- Purpose: close the top of one 2 m trough section so that dust from grain, meal or sand stays inside. It comes off when the screw needs attention.
- Trough: top flanges 450 mm wide overall, with 9 mm holes for M8 bolts in two rows 400 mm apart.
- Lengthwise, the part lies between two cross bars whose faces are 1,912 mm apart. Measured from the first bar's face, the six pairs of holes start at 37 mm and follow every 320 mm.
- Seals: soft foam strips along both flanges, squeezed to 2.5 mm by spacers at the bolts. Each bar's face carries a 4 mm foam strip that must be squeezed to 2.5 mm by the part's end.
- Load: its own weight and the foam's light pressure.
- Dusty indoor hall, -10 to +40 °C. 120 a year.

This is a flat lid that has to press on foam along four edges. It is laser-cut from 3 mm S235 sheet and painted, with no folds.

The width is 450 mm, level with the outside of the trough's flanges. The length follows from the end seals: 1,912 mm between the bars, less 2.5 mm of squeezed foam at each end, gives 1,907 mm. The cut ends themselves press the foam.

Twelve 9 mm holes match the trough, the first pair 34.5 mm from the end. Between bolts the sheet's own stiffness holds the foam down, which is why the foam is soft.

The sheet weighs 45 x 190.7 x 0.3 cm x 7.85 g/cm³ = 20 kg, so it can be lifted off by hand.

One weak spot remains. The last bolts stand 272 mm from the far end, where only stiffness and weight press the foam. Its tightness there is to be tested.

CAD program (FreeCAD, mm):

```python
"""Cover. y = 0 is its end at the first bar, 2.5 mm from that bar's face; z = 0 is its underside."""

import FreeCAD as App
import Part
from FreeCAD import Vector

SHEET = 3
PLATE = 6
CORNER_R = 3
CLEARANCE_HOLE = {4: 4.5, 5: 5.5, 8: 9, 10: 11, 12: 14, 14: 16, 20: 22}
SECTION_L = 2000
TROUGH_W = 450  # over the top flanges
TOP_HOLE_X, TOP_HOLE_END, TOP_HOLE_PITCH, TOP_HOLE_COUNT = 200, 40, 320, 7
TOP_HOLES = [TOP_HOLE_END + k * TOP_HOLE_PITCH for k in range(TOP_HOLE_COUNT)]  # from the section's end
GASKET_SEAT = 2
HEAD_Y = PLATE + GASKET_SEAT  # the first section begins
JOINT_Y = HEAD_Y + SECTION_L
SECOND_Y = JOINT_Y + GASKET_SEAT
HANGER_Y = HEAD_Y + TOP_HOLES[-1]
TAIL_BAR_Y = SECOND_Y + TOP_HOLES[-1]
BAR_W = 90
COVER_T = SHEET  # stiff enough to press the foam between its bolts
FOAM_SEAT = 2.5
COVER_Y = HANGER_Y + BAR_W / 2 + FOAM_SEAT
COVER_L = TAIL_BAR_Y - BAR_W / 2 - FOAM_SEAT - COVER_Y
COVER_HOLES = [SECOND_Y + at - COVER_Y for at in TOP_HOLES[:-1]]

cover = Part.makeBox(TROUGH_W, COVER_L, COVER_T, Vector(-TROUGH_W / 2, 0, 0))
corners = [e for e in cover.Edges if e.BoundBox.ZLength > COVER_T / 2]
cover = cover.makeFillet(CORNER_R, corners)

holes = [
    Part.makeCylinder(CLEARANCE_HOLE[8] / 2, COVER_T + 2, Vector(side * TOP_HOLE_X, at, -1))
    for side in (-1, 1)
    for at in COVER_HOLES
]
cover = cover.cut(Part.makeCompound(holes))

result = cover
Part.show(result)
```
